Housing of a hand-set bleed valve on a vacuum pump; 2,000 a year. Heights run outward from the pump's face, z = 0.

- Nipple: shoulder at z 6, male thread M52 × 1.5 from z 8.5 to 15, then a crown up to z 21. The joint mustn't turn with the cap.
- Disc: 42 mm across, 2.5 mm thick. A spring presses it outward onto this part. When open it rests on the crown, 4.5 mm further in.
- Spindle: stainless, M8, pulled inward by up to 122 N. Turning it sets the vacuum.
- At one setting, the spindle's 10 mm collar ends at z 28 and the cap's 12 mm hexagon bush begins at z 55. They must meet stops after 12 mm outward and 8 mm inward.
- Cap: 56 mm across, lower edge then at z 55.5, moving with the spindle.
- Room air must reach the disc through at least 400 mm², whatever the cap's position.

Nearly every feature is round and on one axis, so the body is turned from aluminium 6061. Seat and spindle thread then share that axis.

The seat lies at 21 + 2.5 + 4.5 = z 28. Its opening is 39 mm, so the disc overlaps it by 1.5 mm all round. Below it, the 50.4 mm bore leaves 610 mm² round the disc's edge.

A bridge across the body carries the M8 thread. Its faces are the two stops: 28 + 12 = z 40 for the collar and 55 − 8 = z 47 for the bush. 

The cap covers the outer end, so air enters by a milled side window, 44 × 14 mm, about 590 mm². Where the window meets the 39 mm bore under the bridge, about 450 mm² remain. It starts 2.5 mm above the seat, which leaves the seat a full ring.

A 58 mm recess takes the 56 mm cap as it screws in. An M4 hole at z 13 takes a set screw that locks the nipple's thread.

The model, in CadQuery:

```python
"""Valve body."""

import cadquery as cq

VALVE_THREAD = 52  # major diameter of M52 x 1.5
CORE = {VALVE_THREAD: 50.4}
HEX_T = 6
NIPPLE_TOP = 15
VALVE_D = 62
VALVE_L = 56
VALVE_CAP_D = 56
LOCK_Z = 13
SEAT_Z = 28
SEAT_D = 39
BRIDGE = (40, 47)
INTAKE, INTAKE_R, INTAKE_Z, INTAKE_DEEP = (44, 14), 5, 37.5, 22  # room air enters by a window in the body's back


def rod(d, z0, z1):
    return cq.Workplane("XY", origin=(0, 0, z0)).circle(d / 2).extrude(z1 - z0)


intake = (
    cq.Workplane("YZ", origin=(-VALVE_D / 2, 0, INTAKE_Z))
    .rect(*INTAKE)
    .extrude(INTAKE_DEEP)
    .edges("|X")
    .fillet(INTAKE_R)
)
lock = cq.Workplane("YZ", origin=(VALVE_D / 2, 0, LOCK_Z)).circle(4 / 2).extrude(-10)

body = (
    rod(VALVE_D, HEX_T, VALVE_L)
    .faces("<Z or >Z")
    .edges()
    .chamfer(0.8)
    .cut(rod(8, HEX_T, VALVE_L))
    .cut(rod(VALVE_THREAD, HEX_T, NIPPLE_TOP + 4))
    .cut(rod(CORE[VALVE_THREAD], HEX_T, SEAT_Z))
    .cut(rod(SEAT_D, HEX_T, BRIDGE[0]))
    .cut(rod(VALVE_CAP_D + 2, BRIDGE[1], VALVE_L))
    .cut(intake)
    .cut(lock)
)

result = body
```
